A cylinder rod pushes a plate, but the plate must be free to shift 0.25 mm sideways. I need the piece between them.

Datum: the plate's rear face, on the rod's axis. The plate has an 11 mm hole there. The rod ends 1.5 mm behind this face; its nose is 10.45 mm in diameter and 9.5 mm long, with spanner flats over the last 9 mm. An M6 screw comes through the plate inside a 10.5 mm bush and pulls bush, this piece and rod tight together.

The push is 344 N at 7 bar. A spanner must still reach the flats with everything in place. When the slide is retracted, the piece enters a 26 mm hole, with a circlip 12.5 mm behind the plate. It should stay on the rod by itself while the plate is fitted. Two per slide, 2,400 a year.

A cupped ring does all of it, turned from stainless 303 and tumbled. Its outside is 16 mm, so it overlaps the 11 mm hole on 106 mm² of plate: 344 N gives 3.2 MPa, gentle enough for a face that has to slide. That also leaves 5 mm all round in the 26 mm hole.

The floor is 1.5 mm thick, the distance from rod end to plate. The load crosses it from the 10.45 mm nose to the plate outside the hole: 344 / (π × 10.45 × 1.5) is about 7 MPa in shear.

The recess is 10.5 mm wide and 3.5 deep, so the ring hangs on the nose while the plate goes on. At 5 mm overall it covers only 3.5 mm of the flats and leaves 5.5 mm for a spanner. The M6 screw passes through a 6.6 mm hole.

The model, in CadQuery:

```python
"""Thrust ring. Origin: the face that bears on the end plate; the rod's nose sits in the recess."""

import cadquery as cq

CLEARANCE = {4: 4.5, 5: 5.5, 6: 6.6}  # ISO 273 medium
BREAK = 0.3  # broken edges and mouths
ROD_NOSE_D = 10.5
ROD_THREAD = 6
RING_D, RING_T, RING_RECESS = 16, 5, 3.5  # the recess pilots on the rod's nose, past the ring's centre of mass

result = (
    cq.Workplane("XY")
    .circle(RING_D / 2)
    .extrude(RING_T)
    .faces(">Z")
    .workplane()
    .cboreHole(CLEARANCE[ROD_THREAD], ROD_NOSE_D, RING_RECESS)
    .faces(">Z")
    .edges()
    .chamfer(BREAK)
)
```
